Please design the skin that closes the back of one compartment tier on a delivery robot. Guests see it, and staff push a dead robot along by it, with about 60 N from a flat hand.

Datum: the tier's centre, x right, y forward, z up. The body's outline is 490 x 556 mm with R76 corners, and each face bows out by 7 mm. The tier is 344 mm high. The skin wraps both rear corners and meets the side shells, whose edges lie at y = -182.25, with a seam of 1.5 mm.

It is held by four sheet-metal tabs, 3 mm thick, with their outer faces at y = -258 and 4.5 mm holes at x = ±100, z = ±148.5. No screw may show. Leads run behind it, so between x = ±195 keep outside y = -258. Wiped daily with cleaner; 1,200 a year.

At 1,200 a year, a visible skin with hidden fixings suits an injection mould. I choose painted ABS with a 3 mm wall.

It pulls straight along y. The bowed sides help: where the skin ends, at y = -183.75, they already lean by almost 4 degrees, so the wrapped corners leave the core freely.

Four bosses reach from the skin to the tabs, about 14 mm long, with 3.5 mm pilots for 4.2 mm tapping screws driven from inside. At the foot the bosses' walls are 2.7 mm thick, nine tenths of the skin's, where half to 0.6 would limit sink marks. So each pilot runs 0.9 mm into the skin, and a groove 0.9 mm deep and 2 mm wide rings each boss's foot. The largest ball that fits into a foot is then (2.7² / 4 + 2.1²) / 2.1 = 3.0 mm across, and 3.1 mm beside a rib, about as thick as the skin. With no groove, and a pilot that stops 0.5 mm short of the skin, it would be 3.9 mm, and four sink marks would show on the face that guests see. About 2.1 mm of skin remains under pilots and grooves, so no hole shows. Where a rib crosses a groove it fills it, so the core still pulls straight.

Six upright ribs, 7 mm high and 300 long, stiffen the broad face against the hand. They are 1.4 mm thick, about half the wall, to limit sink marks. Two of them run into the bosses at x = ±100 and brace them. The ribs end 4 to 10 mm short of the tabs' plane and leave the leads their room. Top and bottom edges are bevelled.

The model, in build123d:

```python
"""Rear shell."""

import math
from functools import cache
from build123d import *

BODY = (490, 556, 76)
BOW = 7
WALL = 3
TIER_H = 344
SEAM_Y = 183
REAR_GAP = 1.5
BEVEL = 2.4
SIDES = (1, -1)
PLATE_T = 3
DRAFT = 1
FRAME_HALF = 166.5
PLATE_OUT = FRAME_HALF + PLATE_T
BOSS_D = 8.5
PILOT_D = 3.5
GROOVE_D = 13  # at the seat; leaves a groove 2 wide round the boss's foot
GROOVE_DEEP = 0.9  # of grooves and pilots, into the skin
RIB_T = 1.4
RIB_H = 7
RIB_L = 300
TAB_X = 100
TAB_Y = -258
TAB_HOLE = 21


def sind(angle):
    return math.sin(math.radians(angle))


def cosd(angle):
    return math.cos(math.radians(angle))


def polar(radius, angle, about=(0, 0)):
    return (about[0] + radius * cosd(angle), about[1] + radius * sind(angle))


def four(x, y, about=(0, 0)):
    return [(about[0] + i * x, about[1] + j * y) for j in (-1, 1) for i in (-1, 1)]


def bows(plan):
    """Centre of a plan's corner, and the radii of its side and end faces less the corner's."""
    width, length, corner = plan
    x, y = width / 2 - corner - BOW, length / 2 - corner - BOW
    return x, y, (y * y + BOW * BOW) / (2 * BOW), (x * x + BOW * BOW) / (2 * BOW)


def outline(plan, offset=0):
    """Four bowed faces and four round corners."""
    x, y, side, end = bows(plan)
    r = plan[2] + offset
    a = polar(r, math.degrees(math.asin(y / side)), (x, y))
    b = polar(r, math.degrees(math.acos(x / end)), (x, y))
    with BuildSketch() as sketch:
        with BuildLine():
            for s in SIDES:
                ThreePointArc((s * a[0], -s * a[1]), (s * (plan[0] / 2 + offset), 0), (s * a[0], s * a[1]))
                RadiusArc((s * a[0], s * a[1]), (s * b[0], s * b[1]), -r)
                ThreePointArc((s * b[0], s * b[1]), (0, s * (plan[1] / 2 + offset)), (-s * b[0], s * b[1]))
                RadiusArc((-s * b[0], s * b[1]), (-s * a[0], s * a[1]), -r)
        make_face()
    return sketch.sketch


def rounded(corners):
    """A sketch through corners (x, y) or (x, y, radius)."""
    with BuildSketch() as sketch:
        with BuildLine():
            Polyline(*[c[:2] for c in corners], close=True)
        make_face()
        for x, y, *radius in corners:
            if radius and radius[0]:
                fillet(sketch.vertices().sort_by_distance((x, y, 0))[0], radius[0])
    return sketch.sketch


def swept(plan, corners):
    """A section of (offset, height, radius) corners, turned round each arc of a plan."""
    section = rounded(corners)
    with BuildPart() as ring:
        for arc in outline(plan).wire().order_edges():
            start, end = arc @ 0 - arc.arc_center, arc @ 1 - arc.arc_center
            if start.cross(end).Z < 0:
                start, end = end, start
            with BuildSketch(Plane(arc.arc_center + start, x_dir=start, z_dir=start.cross(Vector(0, 0, 1)))):
                add(section)
            revolve(axis=Axis(arc.arc_center, (0, 0, 1)), revolution_arc=start.get_angle(end))
    return ring.part


@cache
def skin_ring():
    """The wall of a whole tier, with bevelled edges; the rear shell is cut from it."""
    h = TIER_H / 2
    return swept(BODY, [(-WALL, -h), (-BEVEL, -h), (0, BEVEL - h), (0, h - BEVEL), (-BEVEL, h), (-WALL, h)])


@cache
def tier_room(offset, height=TIER_H):
    with BuildPart() as room:
        with BuildSketch():
            add(outline(BODY, offset))
        extrude(amount=height / 2, both=True)
    return room.part


def shell(box, seat, bosses, ribs):
    """The skin inside a box (x0, x1, y0, y1). Screw bosses rise to the plane seat, which looks outward; upright ribs stand at places along its x."""
    x0, x1, y0, y1 = box
    skin_at = lambda u, v: tier_room(-WALL).find_intersection_points(Axis(seat.from_local_coords((u, v, -50)), seat.z_dir))
    depth = lambda u, v: max(seat.to_local_coords(p).Z for p, _ in skin_at(u, v))
    with BuildPart() as inside:
        with BuildSketch(seat):
            with Locations(*bosses):
                Circle(BOSS_D / 2)
        extrude(amount=40, taper=-DRAFT / 2)
        for u in ribs:
            with BuildSketch(seat.offset(depth(u, 0) - RIB_H)):
                with Locations((u, 0)):
                    Rectangle(RIB_T, RIB_L)
            extrude(amount=2 * RIB_H, taper=-DRAFT)
        add(tier_room(-WALL / 2), mode=Mode.INTERSECT)
    with BuildPart() as grooves:  # they thin the skin round the bosses' feet, against sink marks
        with BuildSketch(seat):
            with Locations(*bosses):
                Circle(GROOVE_D / 2)
        extrude(amount=40, taper=DRAFT / 2)
        add(tier_room(GROOVE_DEEP - WALL), mode=Mode.INTERSECT)
    with BuildPart() as piece:
        add(skin_ring())
        with Locations(((x0 + x1) / 2, (y0 + y1) / 2)):
            Box(x1 - x0, y1 - y0, 2 * TIER_H, mode=Mode.INTERSECT)
        add(grooves.part, mode=Mode.SUBTRACT)  # before bosses and ribs, which fill their own places again
        add(inside.part)
        for u, v in bosses:
            with BuildSketch(seat):
                with Locations((u, v)):
                    Circle(PILOT_D / 2)
            extrude(amount=depth(u, v) + GROOVE_DEEP, taper=DRAFT / 2, mode=Mode.SUBTRACT)
    return piece.part


REAR_SEAT = Plane((0, TAB_Y, 0), x_dir=(1, 0, 0), z_dir=(0, -1, 0))
REAR_BOSSES = four(TAB_X, PLATE_OUT - TAB_HOLE)


@cache
def make_rear_shell():
    return shell((-BODY[0], BODY[0], -BODY[1], -SEAM_Y - REAR_GAP / 2), REAR_SEAT, REAR_BOSSES, (-150, -100, -35, 35, 100, 150))


result = make_rear_shell()
```
